This is the liquid tank of a disinfection robot: at least 1.5 L of peroxide solution, refilled by staff from above. Datum: the tank's axis and the top of its separate polypropylene floor, to which it is welded.

The floor is a disc of radius 52 with three lugs, 14 mm wide with tips at radius 67, at 90 (front), 210 and 330 degrees, and M4 holes at radius 60. Lamp reflectors stand 65 mm from the axis on both sides.

A 25 mm filler tube comes down 19 mm behind the axis, into a push-fit seal of 25 × 31 × 10 mm. A vent hose of 5 × 8 mm arrives 28 mm to the right and 4 mm behind. The level must show through a slit in the rear cover, from 41 to 246 mm up. 600 a year.

The floor's disc limits the width: its radius of 52 mm, less 4 mm for the flange, leaves 48, which clears the reflectors by 17 mm. So the volume has to come from height. A tube 48 mm in radius at the foot and 258 mm high, with a 2.5 mm wall, holds 1.57 L and spans the whole slit.

I mould it in natural polypropylene. It stands peroxide, welds to the floor and lets the level shine through, so no gauge tube is needed. The open foot lets one long core form the inside. Over that length even a small draft costs volume, so I take about half a degree; the radius shrinks by 2.5 mm toward the top.

The foot has a 3 mm flange with lugs that match the floor, so the fixing screws clamp both. On the roof a socket of about 30.3 mm bore and 11 mm depth grips the filler's seal. The tube can be pulled out upward, which frees the tank. A 21 mm hole under the socket leaves a ledge for the seal. Beside it a 12 mm barb takes the vent hose.

CAD program (CadQuery, mm):

```python
"""Tank."""

import math
import cadquery as cq

WALL = 3
LEAST_SLOPE = math.tan(math.radians(0.6))
CLEAR = {3: 3.4, 4: 4.5, 5: 5.5, 6: 6.6, 12: 12.4, 22: 22.4}


def polar(r, angle, across=0):
    c, s = math.cos(math.radians(angle)), math.sin(math.radians(angle))
    return (r * c - across * s, r * s + across * c)


LOWER_DECK_T = 6
LOWER_DECK_Z = 545
ON_LOWER = LOWER_DECK_Z + LOWER_DECK_T
TANK_Y, TANK_R, TANK_TOP, TANK_WALL = -117, 48, 812, 2.5
TANK_LUGS = [polar(60, a) for a in (90, 210, 330)]
TANK_LUG_TIP = 67
TANK_FILL = -19
FILLER_D = 25
VENT_AT = (28, -121)
VENT_BARB = 12
SOCKET_GRIP, SOCKET_SLOPE, SEAL_T, SEAL_L, SEAL_GRIP = 0.1, 0.009, 3, 10, 0.6  # tubes and seals sit in taper sockets
BARB_D = 5.8
BARB_BORE = 3


def turned(points):
    return cq.Workplane("XZ").polyline(points).close().revolve(360, (0, 0, 0), (0, 1, 0))


def peg(d, root, length, slope=LEAST_SLOPE):
    """A boss or core pin, d across at its root, with draft."""
    return cq.Solid.makeCone(d / 2, d / 2 - slope * length, length, cq.Vector(*root), cq.Vector(0, 0, 1))


TANK_H = TANK_TOP - ON_LOWER - WALL
TANK_SLOPE = 0.0095
TANK_ROUND = 8


def tank_body(inset, bottom):
    """The tank's outline, moved inward by inset, as a solid."""
    top = TANK_H - inset
    r = TANK_R - inset
    return (
        turned([(0, bottom), (r - bottom * TANK_SLOPE, bottom), (r - top * TANK_SLOPE, top), (0, top)])
        .edges(">Z")
        .fillet(TANK_ROUND - inset)
    )


def tank_flange():
    return (
        cq.Workplane("XY")
        .circle(TANK_R + 4)
        .extrude(WALL)
        .polarArray(TANK_LUG_TIP - 13, 90, 360, 3)
        .slot2D(26, 14)
        .extrude(WALL)
        .pushPoints(TANK_LUGS)
        .circle(CLEAR[4] / 2)
        .cutBlind(WALL)
    )


def socket(bore, root, length):
    """A boss that a tube is pushed into, and its bore."""
    mouth = (root[0], root[1], root[2] + length - 0.8)
    return peg(bore + 5, root, length), [
        peg(bore - SOCKET_GRIP, root, length, -SOCKET_SLOPE),
        peg(bore - 1.2, mouth, 0.8, -1.2),
    ]


def seal_seat(pipe):
    return pipe + 2 * SEAL_T - SEAL_GRIP


def barb(at, length, d=BARB_D, bore=BARB_BORE):
    """A hose nipple that points up from at, and its bore."""
    r = d / 2
    nipple = turned(
        [(0, 0), (r + 0.15, 0), (r, length - 5), (r + 0.25, length - 4), (r - 0.4, length), (0, length)]
    ).translate(at)
    return nipple, peg(bore + 0.4, (at[0], at[1], at[2] - WALL), WALL + length)


boss, (seat, lead_in) = socket(seal_seat(FILLER_D), (0, TANK_FILL, TANK_H), SEAL_L + 1)
nipple, vent = barb((VENT_AT[0], VENT_AT[1] - TANK_Y, TANK_H), VENT_BARB)
filler = (
    cq.Workplane("XY", origin=(0, TANK_FILL, TANK_H))
    .circle((FILLER_D - 4) / 2)
    .extrude(-3)
)

result = (
    tank_body(0, 0)
    .union(tank_flange())
    .cut(tank_body(TANK_WALL, -1))
    .union(boss)
    .union(nipple)
    .cut(seat)
    .cut(lead_in)
    .cut(vent)
    .cut(filler)
)
```
